- One sheet of a servo motor's stator stack, 60 mm long, which carries the field and holds the winding.
- Datum: motor axis; angles anticlockwise from the right, seen from the front.
- Housing: bore 79.91 mm, shrunk on. A 6 mm guide pin at 315° reaches in to radius 38.3 mm; an M5 set screw at 135° reaches radius 38.
- Rotor: 40.8 mm across, four poles, about 1.1 mWb a pole, up to 6000 rpm (200 Hz).
- Winding: 24 coil sides, evenly spaced, each of 43 wires of 0.63 mm, fed in from the bore, inside insulation 0.25 mm thick.
- Torque on the whole stack: 6.7 N m.
- 180,000 a year.

180,000 a year pay for a progressive die, and 0.5 mm M400-50A serves at 200 Hz. The outside is 80 mm for the shrink fit; the 42 mm bore leaves 0.6 mm of air.

Each of the 24 slots runs from radius 22 to 32.5 mm, with about 44 mm² for 13.4 mm² of copper. The flanks follow the teeth, so these keep one width of 2.6 mm and one flux density: 0.71 T under a magnet x 5.5 / (2.6 x 0.97) = 1.55 T. The 7.5 mm yoke carries half a pole's flux at about 1.3 T. The 1.8 mm slot mouth lets the wires in.

Four grooves, 2 mm deep, stand behind teeth, where they cost the yoke least. From a groove's corner to the nearest slot 5.8 mm is left, at 0.55 mWb / (5.8 x 60 x 0.97 mm²) = 1.6 T; the steel carries that over these few millimetres, but the grooves should go no deeper. The one at 315° is 6.1 mm wide and the others 5.4, so only one takes the pin and the stack cannot go in turned.

CAD program (build123d, mm):

```python
"""Stator lamination."""

import math
from build123d import *

LOCK_ANGLE = 135
GUIDE_ANGLE = LOCK_ANGLE + 180
GUIDE_D = 6
LAMINATION_T = 0.5
STATOR_D = 80
STATOR_BORE = 42
SLOTS = 24
SLOT_PITCH = 360 / SLOTS
TOOTH_W, SLOT_MOUTH, SLOT_TOP, SLOT_BOTTOM = 2.6, 1.8, 22, 32.5
BACK_GROOVE_W, BACK_GROOVE_DEPTH = 5.4, 2
GUIDE_GROOVE_W = GUIDE_D + 0.1  # the only groove that takes the guide pin


def polar(radius, degrees):
    return radius * math.cos(math.radians(degrees)), radius * math.sin(math.radians(degrees))


SLOT_ANGLES = [SLOT_PITCH * (k + 0.5) for k in range(SLOTS)]
SLOT_SIN, SLOT_COS = math.sin(math.radians(SLOT_PITCH / 2)), math.cos(math.radians(SLOT_PITCH / 2))
SLOT_CENTRE = (SLOT_BOTTOM + TOOTH_W / 2) / (1 + SLOT_SIN)  # of the round bottom
SLOT_R = SLOT_BOTTOM - SLOT_CENTRE
BACK_GROOVES = [(GUIDE_ANGLE + 90 * k, BACK_GROOVE_W if k else GUIDE_GROOVE_W) for k in range(4)]


def pear(top, centre, radius, z=0.0):
    """A slot's shape along X: flanks parallel to the teeth, from a flat top to a round bottom."""
    touch = (centre - radius * SLOT_SIN, radius * SLOT_COS)
    half = touch[1] - (touch[0] - top) * SLOT_SIN / SLOT_COS
    with BuildSketch(Plane.XY.offset(z)) as shape:
        with BuildLine():
            Polyline(touch, (top, half), (top, -half), (touch[0], -touch[1]))
            ThreePointArc((touch[0], -touch[1]), (centre + radius, 0), touch)
        make_face()
    return shape.sketch


with BuildPart() as lamination:
    with BuildSketch():
        Circle(STATOR_D / 2)
        Circle(STATOR_BORE / 2, mode=Mode.SUBTRACT)
        with PolarLocations(0, SLOTS, start_angle=SLOT_ANGLES[0]):
            add(pear(SLOT_TOP, SLOT_CENTRE, SLOT_R), mode=Mode.SUBTRACT)
        with PolarLocations(SLOT_TOP, SLOTS, start_angle=SLOT_ANGLES[0]):
            Rectangle(4, SLOT_MOUTH, mode=Mode.SUBTRACT)
        for angle, width in BACK_GROOVES:
            with Locations(polar(STATOR_D / 2, angle)):
                Rectangle(2 * BACK_GROOVE_DEPTH, width, rotation=angle, mode=Mode.SUBTRACT)
    extrude(amount=-LAMINATION_T)

result = lamination.part
```
